One stub shaft per robot, 600 a year, for the right side of an elbow joint. Datum: the side face of the upper arm's hub; distances run outward.

- The hub has a 60 mm bore, 64 deep, with a radial M12 thread for a dog-point screw 40 mm inside the face.
- The lower arm turns on a taper roller bearing 32013 (65 x 100 x 23) from 22 to 45 mm, with a KM13 nut outside it. A 72 mm lip seal runs at 9 to 19 mm.
- A link turns on two bearings 32010 (50 x 80 x 20), at 65 to 85 and 118 to 138 mm, closed by a KM10 nut. A sheet-steel grease ring, 0.5 mm thick with a 50.2 mm bore, lies between the shaft's shoulder and the inner bearing.

The lower arm's bearing presses with 15 kN. Rods load the link with 5.1 kN at 50 mm and 3.6 kN at 250 mm. The joint swings all day, greased and sealed.

Everything hangs from one end, so bending at the hub's face decides the diameter. The lower arm's taper bearing loads the shaft at its pressure centre, 45 mm out. With all loads in line, 15 x 45 + 5.1 x 50 + 3.6 x 250 = 1,830 N m. On 60 mm that is 86 MPa. Where the shaft drops to the 50 mm seat, an undercut leaves 48.8 mm, and the link alone gives about 65 MPa. At the hub's face, notch and shrink fit raise the stress about 2.6 times, to some 225 MPa. Tempered 42CrMo4 of this size bears about 350 MPa in reversed bending, and its ground seats wear well.

That holds only with rounded corners. In a sharp one, with the 0.1 mm or so that a tool's tip leaves, the notch alone would raise the stress at the hub's face about four times, to some 345 MPa, and take nearly all that the steel bears. So the collar's inner end has a 0.6 mm radius, which the 0.8 mm chamfer at the bore's mouth clears. Its outer end and the step to 50 mm each have an undercut with the same radius, 2.5 mm long and 0.6 mm deep into the seat alone. The radius ends at the seat's own diameter, so that the lower arm's bearing, which has little chamfer on its narrow face, and the grease ring lie flat. The undercuts see 65 MPa at most, and even three times that is under 200 MPa. Behind the M65 thread, where nothing sits in the corner, the radius is 1 mm.

The shaft is turned in falling steps, so each bearing slides on from the outside. A 72 mm collar, 22 mm long, stops against the hub, carries the seal and locates the first bearing. Next come the 65 mm seat with its M65 x 2 thread, a 60 mm shoulder, and the 50 mm seat ending in M50 x 1.5.

The inner 55 mm is 0.09 mm over size and is shrunk into the hub. A groove 8.6 mm wide and 4 deep takes the dog-point screw.

CAD program (FreeCAD, mm):

```python
"""Link shaft."""

import FreeCAD as App
import Part
from FreeCAD import Vector

HEAVY = 0.09
SNUG = 0.01
EDGE = 1

CORNER = 0.6  # radius of the corners that the collar and the bearings' shoulders make


def relieved(d, z):
    """Radius and z of a seat's first points: an undercut, as deep as its corner's radius, so that a ring lies flat on the shoulder."""
    low = d / 2 - CORNER
    return [(low, z), (low, z + 1), (d / 2, z + 2.5)]


ELBOW_LOCK = -40
LOCK_W = 8.6
LOCK_DEPTH = 4

elbow = (60 + HEAVY) / 2
collar = 72 / 2
large_seat = (65 + SNUG) / 2
middle = 60 / 2
small_seat = (50 + SNUG) / 2
groove_floor = 60 / 2 - LOCK_DEPTH

outside = [
    (elbow - EDGE, -55),
    (elbow, -55 + EDGE),
    (elbow, ELBOW_LOCK - LOCK_W / 2),
    (groove_floor, ELBOW_LOCK - LOCK_W / 2),
    (groove_floor, ELBOW_LOCK + LOCK_W / 2),
    (elbow, ELBOW_LOCK + LOCK_W / 2),
    (elbow, 0),
    (collar - EDGE, 0),
    (collar, EDGE),
    (collar, 22 - EDGE),
    (collar - EDGE, 22),
    *relieved(65 + SNUG, 22),
    (large_seat, 60 - EDGE),
    (large_seat - EDGE, 60),
    (middle, 60),
    (middle, 64.5 - EDGE),
    (middle - EDGE, 64.5),
    *relieved(50 + SNUG, 64.5),
    (small_seat, 151 - EDGE),
    (small_seat - EDGE, 151),
]
roots = [(0, CORNER), (22, CORNER), (60, 1), (64.5, CORNER)]

points = [Vector(r, 0, z) for r, z in [(0, -55), *outside, (0, 151), (0, -55)]]
section = Part.Face(Part.makePolygon(points))
shaft = section.revolve(Vector(0, 0, 0), Vector(0, 0, 1), 360)

for z, radius in roots:
    rings = [e for e in shaft.Edges if isinstance(e.Curve, Part.Circle) and abs(e.Curve.Center.z - z) < 0.1]
    root = min(rings, key=lambda e: e.Curve.Radius)
    shaft = shaft.makeFillet(radius, [root])

result = shaft
Part.show(result)
```
